The sloping front of a toy excavator's cab closes the gap between the lower front panel and the roof, while a 4 mm water hose comes out through it near the centreline and swings over most of its height as the arm moves. Measured up the slope from its foot, which leans back 11°, the roof is 27 mm away; the cab's side walls are at ±18.5 mm, with slots 9.25 mm long and 2.75 mm wide centred 12 mm up. It carries no load beyond the hose's touch, and 20,000 are needed a year.

With a hose sweeping up and down in the middle, the panel can only be a portal. I cut it by laser from 2.5 mm plywood, 37 mm wide to fit between the walls and 26 mm high, which leaves 1 mm along the slope below the roof.

The opening is 24 mm wide and runs from the foot up to 22 mm, so the hose has most of the height to swing in, and 10 mm to spare on each side when it is central. Its upper corners have a 2 mm radius. Two legs of 6.5 mm and a 4 mm strip above remain, which is enough for a piece without load.

One plain 9 mm tab on each side fixes its place and its lean. The walls hold it, so it has no screws.

CAD program (OpenSCAD, mm):

```openscad
// Screen.

$fn = 96;

SHEET = 2.5;  // basswood model plywood
TAB = 9;
TAB_SHORT = 0.3;  // a tab ends this far under the wall's outer face
LEAD_IN = 0.4;
CORNER = 2;
CAB_Y = 19.75;
CAB_HALF = CAB_Y - SHEET / 2;
SCREEN_L = 26;
SCREEN_TAB = 12;
SCREEN_OPENING = 24;
SCREEN_NOTCH = 22;
eps = 0.01;

// Tabs that stand on the edge at points and point toward angle.
module tabs(points, angle) {
    high = SHEET - TAB_SHORT;
    half = TAB / 2;
    for (p = points)
        translate(p)
            rotate(angle)
                polygon([
                    [-eps, -half],
                    [high - LEAD_IN, -half],
                    [high, LEAD_IN - half],
                    [high, half - LEAD_IN],
                    [high - LEAD_IN, half],
                    [-eps, half]
                ]);
}

// Tabs on both edges of a plate that lies across the machine.
module side_tabs(half, heights) {
    tabs([for (h = heights) [half, h]], 0);
    tabs([for (h = heights) [-half, h]], 180);
}

module window(centre, size) {
    translate(centre)
        offset(r = CORNER)
            offset(delta = -CORNER)
                square(size, center = true);
}

module band(half, low, high) {
    translate([-half, low])
        square([2 * half, high - low]);
}

linear_extrude(height = SHEET)
    difference() {
        union() {
            band(CAB_HALF, 0, SCREEN_L);
            side_tabs(CAB_HALF, [SCREEN_TAB]);
        }
        window([0, 0], [SCREEN_OPENING, 2 * SCREEN_NOTCH]);  // the tilt hose sweeps up and down in it
    }
```
